A charging station touches its robot through two sprung posts that stand out of its front pane. From the pane's front face, each post passes an opening 13 wide and 14.6 high and is guided in a pocket 15.5 × 16.5, tapering by 0.2 to its floor, 2.5 behind that face; a cap closes the pocket at 12.5. With the robot docked, the robot's stud stands 11.3 in front of the pane, and the post must follow it 1.5 further out and 2.5 in, pushed by a coil spring 7.5 across that bears on the cap with 2 N. The post's nose carries a metal contact, a U 8 wide and 0.4 thick with 13 between its legs, 7 deep, bent to an inside radius of 1.5; its 1.4 mm lead runs back along the axis. It works at 19 V, and suction can press the robot on each post with 13 N. 100,000 a year.

The post insulates, slides and stops, so a moulding in flame-retardant ABS does the whole job. It has two parts in line: a guide block 15 × 16 × 6 and a nose about 12 × 13.

The pocket is 10 deep, so a block 6 long leaves exactly the 4 mm of travel. Its front shoulder stops on the pocket's floor and its rear on the cap, which takes the 13 N directly and spares the spring. The block has about 0.2 play a side, enough to tilt a little and lie flat on the stud.

The nose is 14.9 long, which with the 0.4 contact reaches the stud. It widens slightly toward its root, so the legs of the U grip it, and its edges are rounded to the U's bends. A bore of 8.7 from the rear takes the spring and ends 2 mm short of the nose, with a 3 mm hole for the lead. The gate sits in a pocket 0.6 deep, so its stub can't lift the contact.

The part in CadQuery (millimetres):

```python
"""Contact post, about its axis. y runs rearward from the station's middle, so the pane's front face lies at y = -70."""

import cadquery as cq

WALL = 2
DRAFT = 0.5
GATE_POCKET = (2, 0.6)  # width and depth; it sinks a gate's stub under a face that slides or seats
CONTACT_SEAT_Y = 155.2
STUD_HEAD = (7.5, 1.5)
STATION_D = 140
STATION_FRONT = 168
FRONT = -STATION_D / 2
PANE_T = 2.5
POST_W = 12
POST_H = 13
STRIP_T = 0.4
STRIP_LEG = 7
STRIP_BEND = 1.5
POST_NOSE = CONTACT_SEAT_Y + STUD_HEAD[1] + STRIP_T - STATION_FRONT + FRONT
POST_OUT = 1.5
POST_BLOCK = (15, 16, 6)
POST_SPRING_D = 7.5
POST_SHOULDER, POST_GATE = FRONT + PANE_T + POST_OUT, (2.5, 2.5)


def pad(width, height, radius):
    return cq.Sketch().rect(width, height).vertices().fillet(radius)


rear = POST_SHOULDER + POST_BLOCK[2]
block = (
    cq.Workplane("XZ", origin=(0, rear, 0))
    .placeSketch(pad(*POST_BLOCK[:2], radius=0.5))
    .extrude(POST_BLOCK[2], taper=DRAFT)
)
shank = (
    cq.Workplane("XZ", origin=(0, POST_SHOULDER, 0))
    .placeSketch(pad(POST_W + 0.25, POST_H + 0.25, radius=1))
    .extrude(POST_SHOULDER - POST_NOSE, taper=DRAFT)
)
post = block.union(shank).faces("<Y").edges("|X").fillet(0.9)

chamfer_room = (
    cq.Workplane("YZ")
    .polyline([
        (POST_NOSE - 1, 0),
        (POST_NOSE, 0),
        (POST_NOSE, POST_H / 2 + 0.02),
        (POST_NOSE + STRIP_LEG, POST_H / 2 + 0.09),
        (POST_NOSE + STRIP_LEG, 10),
        (POST_NOSE - 1, 10),
    ])
    .close()
    .extrude(10, both=True)
    .edges(cq.selectors.NearestToPointSelector((0, POST_NOSE, POST_H / 2 + 0.02)))
    .fillet(STRIP_BEND)
)
post = post.cut(chamfer_room).cut(chamfer_room.rotate((0, 0, 0), (0, 1, 0), 180))

nose = cq.Workplane("ZX", origin=(0, POST_NOSE, 0))
gate_pocket = (
    nose.moveTo(POST_GATE[1], POST_GATE[0])
    .circle(GATE_POCKET[0] / 2)
    .extrude(GATE_POCKET[1], taper=DRAFT)
)  # under the strip
spring_bore = (
    cq.Workplane("XZ", origin=(0, rear, 0))
    .circle(POST_SPRING_D / 2 + 0.6)
    .extrude(rear - POST_NOSE - WALL, taper=DRAFT)
)
stud_hole = cq.Workplane("ZX", origin=(0, POST_NOSE, 0)).circle(1.5).extrude(WALL)

result = post.cut(gate_pocket).cut(spring_bore).cut(stud_hole)
```
